The rotor core of a 10-pole servo motor is a pack 50 mm long. It carries the magnets and passes their torque, 3.82 N m at peak, to the shaft. Please design its sheet. Each pack takes 99, closed by one sheet of another pattern, so we need 9.9 million a year.

From the shaft axis:
- The shaft has a knurl 16.06 mm across, on to which the pack is pressed.
- Ten magnets per row have flat backs 7.3 mm wide, bonded at 11.7 mm from the axis, with one centred on the x axis.
- Pole flux is about 0.3 mWb; half of it returns through the core on each side.

Speed reaches 5000 rpm. The pack must hold together on its way to the shaft without glue or rivets.

Flat-backed magnets want flat seats, so the sheet is a regular decagon, 23.4 mm across flats. Its corners are rounded only 0.3, which leaves each flat about 7.4 mm wide for a 7.3 magnet.

The sheets are stamped from 0.5 mm M400-50A. The 16 mm bore is 0.06 tight on the knurl, whose teeth carry the torque. Between bore and flat lie 3.7 mm of steel: 0.15e-3 / (0.0037 x 0.05) = 0.8 T, so there is no need for more.

Five half-sheared pegs, 1.2 mm across and 0.3 high, press into the next sheet inside the die and make the pack. They sit at radius 9.9 behind every second flat, with 1.3 mm to the bore and 1.2 to the flat. The seats stay whole that way.

The part in build123d (millimetres):

```python
"""Rotor lamination."""

from functools import cache
from math import cos, radians, sin
from build123d import *

SHEET_T = 0.5
INTERLOCK_D = 1.2
INTERLOCK_H = 0.3
INTERLOCK_FIT = 0.02
POLES = 10
MAGNET_SEAT_R = 11.7
CORE_BORE = 16
CORE_INTERLOCK_R = 9.9
CORE_CORNER_R = 0.3
ON_FLOOR = (Align.CENTER, Align.CENTER, Align.MIN)


def turned(point, degrees):
    c, s = cos(radians(degrees)), sin(radians(degrees))
    return (point[0] * c - point[1] * s, point[0] * s + point[1] * c)


def around(point, count):
    return [turned(point, 360 * k / count) for k in range(count)]


ROTOR_INTERLOCKS = around((CORE_INTERLOCK_R, 0), POLES // 2)


def interlocked(outline, places):
    """A sheet with half-sheared pegs, each of which the die presses into the pit of the next sheet."""
    with BuildPart() as sheet:
        extrude(outline, SHEET_T)
        with Locations(*places):
            Cylinder(INTERLOCK_D / 2, INTERLOCK_H, align=ON_FLOOR, mode=Mode.SUBTRACT)
            with Locations((0, 0, SHEET_T)):
                Cylinder((INTERLOCK_D + INTERLOCK_FIT) / 2, INTERLOCK_H, align=ON_FLOOR)
    return sheet.part


def rotor_outline():
    """A flat for each pole."""
    with BuildSketch() as outline:
        RegularPolygon(MAGNET_SEAT_R, POLES, major_radius=False, rotation=180 / POLES)
        fillet(outline.vertices(), CORE_CORNER_R)
        Circle(CORE_BORE / 2, mode=Mode.SUBTRACT)
    return outline.sketch


@cache
def make_rotor_lamination():
    return interlocked(rotor_outline(), ROTOR_INTERLOCKS)


result = make_rotor_lamination()
```
